The speed controller of a drone's motor sits in a case on top of the arm's tube. A cross bolt holds the case's outer end. Needed: a part that holds the inner end down from below.
- The tube is 35 mm across. Take its axis as the datum, z up.
- The case has a lug on each side of the tube, with a flat underside at z = 0. In each is a hole for a 2.9 mm tapping screw, 22.3 mm from the axis and 5 mm from the case's end.
- The tube must not be drilled here.
- The case must come off again for repair, with a screwdriver.
- It must stay tight under the motor's vibration, outdoors, from 10 to 40 °C.

We need 4,000 a year.

With no hole allowed in the tube, the case has to be held by grip: a half ring under the tube, drawn up by the two screws.

The ring is 10 mm wide, with its screw holes in the middle of that width, and 2 mm thick, so it can follow the tube. Its bore is the tube's own 35 mm. A lug 3 mm thick on each side takes a screw in a 3.4 mm hole. The lugs start at z = -0.5, which leaves a gap of 0.5 mm to the case. The screws therefore pull the band onto the tube before the lugs can meet.

At 4,000 a year it is moulded in glass-filled nylon, which keeps its tension better than plain nylon. The mould parts at the open side, and the whole shape draws from there without a slide.

CAD program (CadQuery, mm):

```python
"""ESC band."""

import cadquery as cq

TUBE_D = 35
CLEAR_3 = 3.4
CLAMP_GAP = 0.5
BAND_W, BAND_SCREW_Y, BAND_LUG_Z = 10, 22.3, -3.5


def rod(d):
    return cq.Workplane("YZ", origin=(-1, 0, 0)).circle(d / 2).extrude(BAND_W + 2)


def make_esc_band():
    reach = BAND_SCREW_Y + 3
    lugs = (
        cq.Workplane("XY", origin=(BAND_W / 2, 0, 0))
        .rect(BAND_W + 2, 2 * (reach + 1))
        .extrude(BAND_LUG_Z)
    )
    # The rounded outline narrows downward, away from the clamp gap.
    outline = cq.Sketch().rect(2 * reach, BAND_W).vertices().fillet(3).reset()
    envelope = (
        cq.Workplane("YX", origin=(BAND_W / 2, 0, -CLAMP_GAP))
        .placeSketch(outline)
        .extrude(25 - CLAMP_GAP, taper=1)
    )
    holes = (
        cq.Workplane("XY")
        .pushPoints([(BAND_W / 2, s * BAND_SCREW_Y) for s in (1, -1)])
        .circle(CLEAR_3 / 2)
        .extrude(2 * BAND_LUG_Z)
    )
    return rod(TUBE_D + 4).union(lugs).intersect(envelope).cut(rod(TUBE_D)).cut(holes)


result = make_esc_band()
```
